The greasing hole of an electric cylinder, M8x0.75 through a flat aluminium wall 4.5 mm thick, needs a closure that comes out at every service and keeps dust and splashes out (IP54). It seals on a polyamide ring of 8.2 x 11.5 x 1 mm on the outside of the wall. A piston passes directly behind the wall, so nothing may ever reach its inner face, even if the ring has been lost; 200 are needed a year.

The thin wall settles the length. The shank is 4.3 mm, so without its ring the tip still stops 0.2 mm short of the inside; with the ring it stops 1.2 mm short. That leaves 3.3 mm of thread, about four turns at 0.75 pitch, enough for the light 2 N m that squeezes the ring.

Stainless 303 turns easily and does not rust when the plug is handled and splashed. A 16 mm head covers the whole 11.5 mm ring and is easy to hold with greasy fingers. Below it, a relief of 6.9 mm, 1 mm long, lets the thread finish clear of the head and lies within the ring's thickness. The 5 mm hexagon socket is broached 3 mm deep, over a drilled pilot that gives the chips room.

The model, in CadQuery:

```python
"""Grease plug."""

from math import cos, radians, tan
import cadquery as cq

FINE_EDGE = 0.3
DRILL_POINT = 140
PLUG_D, PLUG_HEX = 16, 5
PLUG_H = 4.5
PLUG_THREAD = 8
PLUG_L = 4.3
PLUG_SOCKET = 3
PLUG_RELIEF_D, PLUG_RELIEF_L, PLUG_PILOT = 6.9, 1, 5.1


def point_of(d, angle=DRILL_POINT):
    """Height of a drill's point."""
    return d / 2 / tan(radians(angle / 2))


head = cq.Workplane("XY").circle(PLUG_D / 2).extrude(PLUG_H).faces(">Z").edges().chamfer(FINE_EDGE)
relief = cq.Workplane("XY").circle(PLUG_RELIEF_D / 2).extrude(-PLUG_RELIEF_L)
thread = (
    cq.Workplane("XY", origin=(0, 0, -PLUG_L))
    .circle(PLUG_THREAD / 2)
    .extrude(PLUG_L - PLUG_RELIEF_L)
    .faces("<Z").edges().chamfer(0.4)
)

pilot_depth = PLUG_SOCKET + 0.5
pilot = (
    cq.Workplane("XZ", origin=(0, 0, PLUG_H))
    .polyline([
        (0, 0),
        (PLUG_PILOT / 2, 0),
        (PLUG_PILOT / 2, -pilot_depth),
        (0, -pilot_depth - point_of(PLUG_PILOT)),
    ])
    .close()
    .revolve(360, (0, 0, 0), (0, 1, 0))
)
socket = (
    cq.Workplane("XY", origin=(0, 0, PLUG_H))
    .polygon(6, PLUG_HEX / cos(radians(30)))
    .extrude(-PLUG_SOCKET)
)

result = head.union(relief).union(thread).cut(pilot).cut(socket)
```
